At the front of a field robot a satellite antenna and two small radio antennas need a clear view above the electronics. Design the post that holds them.

Heights are from the ground.
- Below, it is welded to the front of an upright 5 mm steel wall that ends at z 600. Nothing else is in the way on that face above z 400.
- On top it carries a welded roof plate, 185 x 250 mm, underside at z 975, whose middle lies 85 mm ahead of the post. Roof and antennas weigh about 2.5 kg.
- Two 5 mm leads are strapped to one side at z 706.

Someone will use it as a handle: allow 300 N at the top in any direction. The antenna must not sway noticeably while driving. Rain and mud; two a year.

Stiffness matters more than strength. A 40 x 40 x 3 mm square tube standing 375 mm clear of the wall moves 0.26 mm at the top under 300 N, taking the wall as rigid, and is stressed to 300 N x 0.375 m / 4.8 cm³ = 23 MPa. Plain S235 will do.

Square tube suits both ends. One flat side lies against the wall for two straight welds, and another gives the leads a face to lie on. A round tube would touch the wall along a line only.

The tube starts at z 450, so it overlaps the wall by 150 mm. The 300 N push then reaches the welds as a couple on a long base. It is 525 mm long, sawn square at both ends, with no holes: the roof plate closes the top, and the open foot lets water out. Powder coated after welding.

The part in CadQuery (millimetres):

```python
"""Antenna post. Its foot is at z 0 here, which is 450 above the ground."""

import cadquery as cq

POST = 40
POST_Z = 450
POST_TOP = 975
side = POST
wall = 3
length = POST_TOP - POST_Z

bore = (
    cq.Workplane("XY")
    .rect(side - 2 * wall, side - 2 * wall)
    .extrude(length)
    .edges("|Z")
    .fillet(wall / 2)
)

tube = (
    cq.Workplane("XY")
    .rect(side, side)
    .extrude(length)
    .edges("|Z")
    .fillet(1.5 * wall)
    .cut(bore)
)

result = tube
```
